Join the lower ends of the two rails of a lift truck's moving mast. The rails are steel channels, open toward each other, with 432 mm between their flange tips; each front flange is 16 mm thick. At the top, 1,675 mm above their lower ends, they are already joined rigidly. With a pallet off centre, the guide rollers push the lower end sideways with 2 kN, 55 mm above the rails' ends. As the mast moves it passes a fixed beam 25 mm in front of the rails' front faces, and that gap is the least allowed for fingers. Behind, the carriage comes to within 18.5 mm of the same front faces. We need 200 a year, painted with the mast.

There are only 18.5 mm between the rails' front and the carriage, and nothing may stand forward of the rails. A flat plate between the flange tips suits both. It is laser-cut from S355 like the rest of a welded mast, 432 x 120 x 12 mm. Set flush with the front faces, it keeps the full 25 mm finger gap and leaves 6.5 mm to the carriage.

The height does the work. The side force tries to rack the frame, and each rail takes half of it: 1,000 N over half the height between the joints, 800 mm, bends the plate's end with 0.8 kN·m. In a section 12 x 120 that is 28 MPa. Starting 10 mm above the rails' ends, the plate also spans the height at which the rollers push.

CAD program (FreeCAD, mm):

```python
"""Inner tie, drawn lying flat: x runs across the mast from its middle, y up from the floor with the mast lowered.
The rails' lower ends lie at y = 105; the face at z = 12 is the front one."""

import FreeCAD as App
import Part
from FreeCAD import Vector

RAIL_W = 50
INNER_X = 266
INNER_UNDER = 105

tie = Part.makeBox(2 * (INNER_X - RAIL_W), 120, 12, Vector(RAIL_W - INNER_X, INNER_UNDER + 10, 0))

result = tie
Part.show(result)
```
